This piece forms the right side of a mobile robot's frame, and the ledge over its drive wheel. Datum: top of the floor plate under the robot's centre; x rearward, y outward, z up, mm.
- It joins steel cross channels at x = ±268 and the floor plate, which has 40 mm slots at x = ±150, y = 258 to 264.
- Four 4 mm cross ribs, which carry the robot's lift, are welded to its inner face at x = ±61 and ±149, from the floor plate up to z = 61.
- A ⌀106 gearbox passes through it at x = 0, z = 70, and moves 9 up or down and 2 fore and aft.
- A ⌀20 pivot pin at x = 180, z = 30 loads it with up to 3 kN.
- The tyre, y = 287 to 333, rises to z = 180.
- Ledge top at z = 190, with threads M6 (±190, 328) and (0, 276.5), M5 (±80, 334), M4 (±130, 316), and M10 weld nuts for hoisting at (±222, 296).
- M6 screws at (154 and 206, 311) on the floor plate are tightened from above.
- The side cover is at y = 362. Its low M5 screws, at (±246, 334), are tightened from above too.

500 a year.

One bend makes web and ledge from a single 5 mm sheet of S235, so no seam runs along the top and the ledge stiffens the web. The part is 536 mm long, to fit between the channels, and two tabs set it on the floor plate.

The gearbox passes through an arch 114 mm wide and 138 mm high. That leaves 4 mm at each side and 15 mm above, enough for its 2 mm and 9 mm of movement. The pin's hole is 20.25 mm. At 3 kN its edge carries 3,000 / (20 × 5) = 30 MPa, so the plain web needs no boss.

The ledge reaches y = 342, 20 mm short of the cover, and its underside stays 5 mm above the risen tyre. Two 16 mm holes let a key down to the floor screws, and a notch of 36 × 24 mm in each outer corner lets one down to the cover's. Two windows, 156 × 88 mm, open the web beside the arch. Threads are cut in a jig after bending, and the coating goes on after welding.

CAD program (OpenSCAD, mm):

```openscad
// Right spar. Web and fender (the ledge) in one; its origin is on the floor plate, under the robot's centre.

$fn = 96;
EPS = 0.01;

WIDTH = 730;
SHELL_WALL = 3;
BRACKET_HOLE = 28;
HIGH_BRACKET_X = 80;
SHORT_POST_XY = [190, 328];
PLATE_T = 5;
BASE_T = 6;
BASE_Z = 24;
BASE = [904, 684];
FLOOR = BASE_Z + BASE_T;
BRIDGE_X = 340;
BRIDGE_W = 144;
SPAR_Y = 258;
FENDER_TOP = 220;
ARCH_W = 114;
ARCH_TOP = 168;
SPAR_X = BRIDGE_X - BRIDGE_W / 2;
FENDER_Y = BASE[1] / 2;
TAB_L = 40;
TAB_H = 4;
SPAR_TAB_X = 150;
WELD_NUT_HOLE_D = 12.5;
HOIST_XY = [222, 296];  // four M10 threads in the fenders take DIN 580 eye bolts
ARM_Y = 284;
PIVOT_X = 180;
PIVOT_Z = 60;
PIVOT_HOLE_D = 20.25;
PIVOT_BOLTS = 52;
PIVOT_BOLT_Y = 311;
BUFFER = [15, 28, 6];
APRON_STAND_XY = [130, 316];
SIDES = [-1, 1];

function pair(p) = [for (s = SIDES) [s * p[0], p[1]]];

PIVOT_FOOT_HOLES = [for (i = SIDES) [PIVOT_X + i * PIVOT_BOLTS / 2, PIVOT_BOLT_Y]];
BUFFER_Y = ARM_Y - BUFFER[0] / 2;  // thread of a rubber buffer that reaches out to ARM_Y, clear of the tyre
INNER_Y = WIDTH / 2 - SHELL_WALL;
FENDER_BRACKET_XY = [HIGH_BRACKET_X, INNER_Y - BRACKET_HOLE];
FENDER_TAPS = [
    [4, pair(APRON_STAND_XY)],
    [5, pair(FENDER_BRACKET_XY)],
    [6, concat([[0, BUFFER_Y]], pair(SHORT_POST_XY))]
];

height = FENDER_TOP - FLOOR;

function arc(c, r, from, to, n = 24) =
    [for (i = [0:n]) let (a = from + (to - from) * i / n) c + r * [cos(a), sin(a)]];

module holes(points, d) {
    for (p = points) translate(p) circle(d = d);
}

module windows(points, size, r) {
    for (p = points) translate(p)
        offset(r = r) square([size[0] - 2 * r, size[1] - 2 * r], center = true);
}

// Section of the bent sheet, y across and z up; r is the inside radius.
module folded(t, r) {
    bend = [SPAR_Y + t + r, height - t - r];
    polygon(concat(
        [[FENDER_Y, height]],
        arc(bend, r + t, 90, 180),
        [[SPAR_Y, 0], [SPAR_Y + t, 0]],
        arc(bend, r, 180, 90),
        [[FENDER_Y, height - t]]
    ));
}

// Cuts an XZ drawing through the web.
module cut_web() {
    translate([0, SPAR_Y + PLATE_T + EPS, 0]) rotate([90, 0, 0])
        linear_extrude(PLATE_T + 2 * EPS) children();
}

// Cuts an XY drawing through the fender.
module cut_fender() {
    translate([0, 0, height - PLATE_T - EPS])
        linear_extrude(PLATE_T + 2 * EPS) children();
}

difference() {
    union() {
        rotate([90, 0, 90])
            linear_extrude(2 * SPAR_X, center = true) folded(PLATE_T, PLATE_T);
        for (s = SIDES)
            translate([s * SPAR_TAB_X - TAB_L / 2, SPAR_Y, -TAB_H])
                cube([TAB_L, PLATE_T, TAB_H + EPS]);
    }
    cut_web() {
        windows([[0, 0]], [ARCH_W, 2 * (ARCH_TOP - FLOOR)], 24);
        windows(pair([164, 114]), [156, 88], 20);
        holes([[PIVOT_X, PIVOT_Z - FLOOR]], PIVOT_HOLE_D);
    }
    cut_fender() {
        windows(pair([SPAR_X, FENDER_Y]), [72, 48], 10);
        holes(pair(HOIST_XY), WELD_NUT_HOLE_D);
        holes(PIVOT_FOOT_HOLES, 16);
        for (tap = FENDER_TAPS) holes(tap[1], tap[0]);
    }
}
```
